Each of the pump's three impellers draws water in through a stainless neck, 33.6 mm across, that turns at up to 4,000 rpm. We need a ring round that neck to throttle the water leaking back past it, with 0.2 to 0.6 mm of play on the diameter. The datum is the rear face of the stage plate, which has a 35.6 mm hole. Against it a pressed cup forms a pocket 1.8 mm deep, with the same hole in its roof. The pocket's sides slope, and it is 44 mm across at 0.3 mm from the roof. The neck enters from behind at assembly, and may run about 0.5 mm off the pocket's centre. Pressure behind the ring is up to 1.3 bar higher than in front. The water is cold and for drinking. That makes 60,000 rings a year.

A fixed ring would rub, because the neck can sit 0.5 mm off centre and the gap is only 0.2 mm. So this one floats. At 43 mm outside and 1.5 mm thick it can shift about 0.5 mm sideways in its pocket. The pocket's roof is flat only to 42 mm, so the ring's rim meets the bend round it first: the end play is 0.2 mm with the ring centred, and 0.1 mm with it 0.3 mm to one side, which is as far as a neck 0.5 mm off centre pushes it. That still keeps it free. The higher pressure behind pushes it against the plate, where a land from 35.6 to 43 mm closes the way round the outside.

The bore is 34 mm, which gives 0.4 mm of play on the neck. PTFE can touch turning stainless steel in water without seizing, and suits drinking water. The ring is turned from tube.

The bore's rear edge has a 0.7 mm chamfer. With the ring 0.5 mm to one side, a sharp edge would overlap the neck by 0.3 mm; the chamfer clears it by 0.4 mm, so a neck up to 0.4 mm off the pocket's centre finds its own way in, and the stage is still free to shift.

The model, in CadQuery:

```python
"""Neck ring."""

import cadquery as cq

NECK_D, NECK_BORE, NECK_T, NECK_LEAD = 43, 34, 1.5, 0.7

result = (
    cq.Workplane("XY")
    .circle(NECK_D / 2)
    .circle(NECK_BORE / 2)
    .extrude(NECK_T)
    .faces(">Z")
    .edges(cq.selectors.RadiusNthSelector(0))
    .chamfer(NECK_LEAD)  # finds the impeller's eye
)
```
